The measuring point of a depth gauge wears out and is replaced by the user. This part carries the point and is replaced with it. Positions are along the axis, inward from the face of the gauge's foot, with the point fully out.

- Rod: its flat end, 3.99 mm across, lies at 8 mm. It is tapped M2.5 x 0.45, 6 mm deep.
- Point: a pin 1.5 mm across and 5.5 mm long, held for good. Its tip must stand 1.0 mm outside the foot's face.
- Foot: a 3 mm hole to 2.5 mm, then a 6 mm bore to 15 mm. The part slides 1.3 mm inward and must touch neither.
- With the foot off, the user turns the part out and in by hand, with about 0.15 N m.
- The spring presses the point on the work with 1 to 2 N.
- Grit, steel dust and damp.
- 3,000 a year.

Bare fingers must turn this part, yet it works inside a 6 mm bore. The grip is therefore 5 mm across, with 0.5 mm clear all round, and 4.5 mm long. A narrower nose of 2.5 mm passes into the foot's 3 mm hole. The grip starts at 3.5 mm, so it stays 1 mm behind the foot's floor.

On a smooth grip, bare fingers would often slip. With a friction of 0.4, 0.15 N m would take a pinch of 150 / (0.4 × 5) = 75 N, more than many hands can give, and damp would make it worse. The grip therefore has a straight knurl, whose ridges lie across the pull of the fingers: 31 grooves, about 0.5 mm apart and 0.2 mm deep, with flanks at 45°. On such a flank, skin holds until the pull is (1 + 0.4) / (1 - 0.4) = 2.3 times the pressure. If a quarter of the pinch bears on flanks and the rest on the crests, the friction comes to 0.25 × 2.3 + 0.75 × 0.4 = 0.88, and the pinch to 150 / (0.88 × 5) = 34 N, which most hands can give. Damp still lowers this hold, so fingers and grip should be wiped dry first.

The knurl is at most 5 mm across when finished, so the 0.5 mm clearance stays. Rolling raises the ridges, so the grip is first turned to about 4.85 mm. The grooves run out in the chamfers and leave the shoulder whole.

Every surface but the knurl is round, so it is turned in one piece and knurled on the lathe, in 17-4PH stainless for strength and against rust. The weakest place is the 1.9 mm relief behind the thread. At 0.15 N m it sees 16 × 150 / (π × 1.9³) = 111 MPa in shear, far below what this steel bears. The relief lets the grip's shoulder seat flat on the rod, which fixes the point's position. The thread ends 5 mm from that shoulder, 1 mm short of the bottom of the tapping.

The point's bore is 1.55 mm across, leaving 0.025 mm a side for braze. At 3.5 mm deep it leaves the tip 2 mm beyond the nose, or 1 mm outside the foot.

The model, in CadQuery:

```python
"""Tip holder."""

import cadquery as cq

EDGE = 0.3
PROUD = 1
ROD_Y = 8
TIP_THREAD = 2.5
TIP_THREAD_L = 5
TIP_RELIEF_D = 1.9
TIP_RELIEF_L = 1.1
HOLDER_Y, HOLDER_NOSE_D, GRIP_Y, GRIP_D = 1, 2.5, 3.5, 5
KNURL_GROOVES, KNURL_DEPTH = 31, 0.2  # about 0.5 apart
POINT_L = 5.5
POINT_SEAT = 1.55
POINT_DEPTH = POINT_L - PROUD - HOLDER_Y

result = (
    cq.Workplane("XY", origin=(0, 0, GRIP_Y))
    # grip
    .circle(GRIP_D / 2).extrude(ROD_Y - GRIP_Y)
    .edges("%CIRCLE").chamfer(EDGE)
    # straight knurl, which runs out in the chamfers
    .faces(">Z").workplane()
    .polarArray(GRIP_D / 2, 0, 360, KNURL_GROOVES)
    .polygon(4, 2 * KNURL_DEPTH).cutBlind(GRIP_Y - ROD_Y)
    # relief and thread
    .faces(">Z").workplane()
    .circle(TIP_RELIEF_D / 2).extrude(TIP_RELIEF_L)
    .faces(">Z").workplane()
    .circle(TIP_THREAD / 2).extrude(TIP_THREAD_L - TIP_RELIEF_L)
    .faces(">Z").edges().chamfer(EDGE)
    # nose with the seat of the point
    .faces("<Z").workplane()
    .circle(HOLDER_NOSE_D / 2).extrude(GRIP_Y - HOLDER_Y)
    .faces("<Z").workplane()
    .hole(POINT_SEAT, POINT_DEPTH)
)
```
